A sumo robot that weighs under 500 g needs a driven wheel on each side, 1,000 a year in all, turning at 53 rpm and carrying up to 4.5 N. Its drive shaft ends in a 25-tooth servo spline, 5.9 mm over the teeth, 5.3 mm at the root and 3.6 mm long, with an M3 thread 7.2 mm deep in its end, and stalls at 0.4 N m; measured from the shaft's end face, the drive's fixed collar stands 3.8 mm inboard, and the robot's width limit is 6 mm outboard. The wheel takes a stretch-on rubber tyre 6.6 mm wide with a free bore of 61.6 mm and a groove 0.5 mm deep and 2.4 mm wide around its middle, and it must come off with a screwdriver.

With 1,000 alike a year, a two-plate mould pays, and ABS is tough enough for knocks. The mould parts in the middle of the 2 mm web, and the rim and hub have 1.5° of draft.

The rim is 63 mm across, so the tyre stretches by about 2 % and grips. A ridge 0.5 mm high fills its groove; the ridge's crest lies on the parting plane, and the gate there is hidden by the tyre.

The hub takes 2.8 mm of the spline, of which 0.6 mm is lead-in. At stall, 0.4 N m at 2.8 mm radius is 143 N. Over 25 teeth, 0.3 mm high and 2.2 mm long, that is about 9 MPa. The shaft's end bears on a 1.7 mm floor, which one M3 screw clamps. The hub ends 1 mm clear of the collar.

Four comma-shaped slots pierce the web.

The part in CadQuery (millimetres):

```python
"""Wheel. The web's middle is z = 0, and +z faces outward."""

import math
import cadquery as cq

M3_CLEAR = 3.4
SPLINE_D = 5.9
SPLINE_ROOT = 5.3
SPLINE_TEETH = 25
TYRE_D = 66
TYRE_T = 1.5
WHEEL_W = 7
RIM_R, RIM_INSIDE_R = TYRE_D / 2 - TYRE_T, 29
RIDGE_H, RIDGE_W = 0.5, 2.4  # keeps the tyre on
WEB_T = 2
CROWN_R, CROWN_H = 10.5, 2
HUB_R, HUB_END, SPLINE_SEAT = 4.8, -3.5, -0.7
SCREW_HOLE_R, SCREW_WELL_R = M3_CLEAR / 2, 3.1
SLOT_R, SLOT_HEAD_R, SLOT_TAIL_R = 20.3, 3.1, 1.9
SLOT_HEAD_ANGLE, SLOT_TAIL_ANGLE = 22, 74
DRAFT = 1.5
WHEEL_CLOCK = 4.5 * 360 / SPLINE_TEETH


def spline_outline(play, turn):
    """The servo spline's section, with a tooth at that angle."""
    step = 360 / SPLINE_TEETH
    flanks = [(-0.4, SPLINE_ROOT), (-0.12, SPLINE_D), (0.12, SPLINE_D), (0.4, SPLINE_ROOT)]
    points = []
    for k in range(SPLINE_TEETH):
        for part, d in flanks:
            angle = math.radians(turn + (k + part) * step)
            points.append(((d / 2 + play) * math.cos(angle), (d / 2 + play) * math.sin(angle)))
    return points


def slot_outline():
    """One comma-shaped slot of the wheel's web."""
    head, tail = SLOT_HEAD_ANGLE, SLOT_TAIL_ANGLE
    middle, width = (head + tail) / 2, (SLOT_HEAD_R + SLOT_TAIL_R) / 2

    def at(angle, out=0, ahead=0):
        c, s = math.cos(math.radians(angle)), math.sin(math.radians(angle))
        return ((SLOT_R + out) * c - ahead * s, (SLOT_R + out) * s + ahead * c)

    return (
        cq.Workplane("XY")
        .moveTo(*at(head, SLOT_HEAD_R))
        .threePointArc(at(middle, width), at(tail, SLOT_TAIL_R))
        .threePointArc(at(tail, 0, SLOT_TAIL_R), at(tail, -SLOT_TAIL_R))
        .threePointArc(at(middle, -width), at(head, -SLOT_HEAD_R))
        .threePointArc(at(head, 0, -SLOT_HEAD_R), at(head, SLOT_HEAD_R))
        .close()
    )


def rim_profile(wide):
    """The rim's outside as (radius, z), from the inner face over the ridge to the outer face."""
    edge = RIM_R - (wide - RIDGE_W) / 2 * math.tan(math.radians(DRAFT))
    half = [(RIM_R + RIDGE_H - 0.03, RIDGE_W / 2 - RIDGE_H), (RIM_R, RIDGE_W / 2), (edge, wide / 2)]
    return [*[(r, -z) for r, z in half[::-1]], (RIM_R + RIDGE_H, 0), *half]


web, face = WEB_T / 2, WHEEL_W / 2
lean = math.tan(math.radians(DRAFT))
rim_mouth = RIM_INSIDE_R + (face - web) * lean
points = [
    (SCREW_HOLE_R, HUB_END), (HUB_R + HUB_END * lean, HUB_END), (HUB_R, 0), (CROWN_R - 2, 0), (CROWN_R - 0.5, -web),
    (RIM_INSIDE_R, -web), (rim_mouth, -face), *rim_profile(WHEEL_W), (rim_mouth, face), (RIM_INSIDE_R, web),
    (CROWN_R + 0.5, web), (CROWN_R - 1, CROWN_H), (SCREW_WELL_R + 0.1, CROWN_H), (SCREW_WELL_R, web), (SCREW_HOLE_R, web),
]
section = (
    cq.Sketch()
    .polygon([*points, points[0]])
    .vertices()
    .filter(lambda v: abs(v.X - RIM_INSIDE_R) < 0.2 or abs(v.X - HUB_R) < 0.01)
    .fillet(0.6)
    .reset()
    .vertices()
    .filter(lambda v: abs(v.X - CROWN_R) < 2.1)
    .fillet(1.5)
    .reset()
)
wheel = cq.Workplane("XZ").placeSketch(section).revolve(360, (0, 0, 0), (0, 1, 0))

slots = slot_outline().extrude(WEB_T, both=True).mirror("XZ", union=True).mirror("YZ", union=True)
wheel = wheel.cut(slots)

# Socket for the 25-tooth servo spline, with its lead-in
socket = (
    cq.Workplane("XY", origin=(0, 0, HUB_END))
    .polyline(spline_outline(0.03, -WHEEL_CLOCK))
    .close()
    .extrude(SPLINE_SEAT - HUB_END)
)
lead_in = cq.Solid.makeCone(SPLINE_D / 2 + 0.2, SPLINE_D / 2 - 0.4, 0.6, pnt=cq.Vector(0, 0, HUB_END))
wheel = wheel.cut(socket).cut(cq.Workplane(obj=lead_in))

result = wheel
```
